We need the low deck that carries a fire monitor at the front of a tracked robot. Origin: the monitor's vertical slewing axis; x runs to the rear, y to the right.

- A 160 mm riser stands on the axis, with a 285 mm flange 58 mm above the deck. It is already there when the deck goes in from the front. A 165 mm feed pipe joins it from behind, its crown 10 mm above the deck.
- A ring-shaped pedestal of 136 mm outer radius, open over the rear 90° for the feed pipe, stands on the deck.
- Two beams lie below, inner faces at y = ±220. The box's front wall is at x = 235.
- The slewing drive bolts down with M10 at x = ±86, y = 167 and 237.
- Two anchor lines, each pulling up to 11.2 kN and splayed up to 45°, end in 2 t bow shackles: 16 mm pin, 22 mm jaw, 51 mm inside length.

The jet pushes with 12 kN. Outdoors, wet; ten a year.

Everything here bolts, welds or hooks to one level, so one flat plate does the job: 9.5 mm S355, laser-cut, 375 by 544 mm. It reaches past both beams and ends at the box's wall.

The riser stands first, so its opening can't be a closed hole. A 169 mm slot runs from the axis to the rear edge; the plate slides in from the front and clears the riser by 4.5 mm.

The shackle pins sit in 18 mm holes at x = -118, y = ±122. The front corner is rounded to 22 mm about each pin, which leaves 37 mm inside the bow for the line. Beside it a notch 30 mm deep, out to y = 205, lets the line splay. At least 13 mm of steel on each side of a hole carries at most 11,200 / (2 × 13 × 9.5) = 45 MPa.

The four M10 holes are tapped straight into the plate, so no nuts are needed beside the beams.

CAD program (FreeCAD, mm):

```python
"""Apron."""

import math

import FreeCAD as App
import Part
from FreeCAD import Vector

PLATE_10 = 9.53
SIDES = (-1, 1)  # left, right


def corners(a, b):
    """The four corners of a rectangle a by b round the origin."""
    return [(i * a / 2, j * b / 2) for i in SIDES for j in SIDES]


def outline(*points):
    """A closed face through the points; a third number rounds that corner."""
    places = [Vector(p[0], p[1], 0) for p in points]
    runs = []  # each corner's start, end and arc
    for i, p in enumerate(points):
        corner = places[i]
        if len(p) == 3:
            r = p[2]
            back = (places[i - 1] - corner).normalize()
            ahead = (places[(i + 1) % len(places)] - corner).normalize()
            half = back.getAngle(ahead) / 2
            start = corner + back * (r / math.tan(half))
            end = corner + ahead * (r / math.tan(half))
            middle = corner + (back + ahead).normalize() * (r / math.sin(half) - r)
            runs.append((start, end, Part.Arc(start, middle, end).toShape()))
        else:
            runs.append((corner, corner, None))
    edges = []
    for i, (start, end, arc) in enumerate(runs):
        edges.append(Part.LineSegment(runs[i - 1][1], start).toShape())
        if arc:
            edges.append(arc)
    return Part.Face(Part.Wire(edges))


BOX_FRONT = -255
APRON_FRONT = -630
APRON_Y = 272
SLEW_X = -490
FEED_D = 165.1
STAND_W = 132
STAND_YS = (150, 254)
STAND_Y = sum(STAND_YS) / 2
STAND_BOLTS = [(u, STAND_Y + v) for u, v in corners(STAND_W + 40, 70)]
TETHER_D, TETHER_R, TETHER_Y, TETHER_NOTCH = 18, 22, 122, (30, 205)  # the apron's edge runs round each pin, and is notched so deep and so far out for the splayed line
TETHERS = [(APRON_FRONT + TETHER_R - SLEW_X, s * TETHER_Y) for s in SIDES]  # from the slew axis

front, rear, (deep, far), near = APRON_FRONT - SLEW_X, BOX_FRONT - SLEW_X, TETHER_NOTCH, TETHER_Y + TETHER_R
side = [(front, near, TETHER_R), (front + deep, near, 7), (front + deep, far, 15), (front, far + deep, 10), (front, APRON_Y, 30), (rear, APRON_Y)]
up = Vector(0, 0, PLATE_10)
apron = outline(*[(x, -y, *r) for x, y, *r in side], *side[::-1]).extrude(up)

slot_r = (FEED_D + 4) / 2
slot_end = Part.Arc(Vector(0, slot_r, 0), Vector(-slot_r, 0, 0), Vector(0, -slot_r, 0)).toShape()
slot_sides = Part.makePolygon([
    Vector(0, -slot_r, 0),
    Vector(2 * rear, -slot_r, 0),
    Vector(2 * rear, slot_r, 0),
    Vector(0, slot_r, 0),
])
cuts = [Part.Face(Part.Wire([slot_end] + slot_sides.Edges)).extrude(up)]
cuts += [Part.makeCylinder(5, PLATE_10, Vector(x, y, 0)) for x, y in STAND_BOLTS]  # M10
cuts += [Part.makeCylinder(TETHER_D / 2, PLATE_10, Vector(x, y, 0)) for x, y in TETHERS]
for tool in cuts:
    apron = apron.cut(tool)

result = apron
Part.show(result)
```
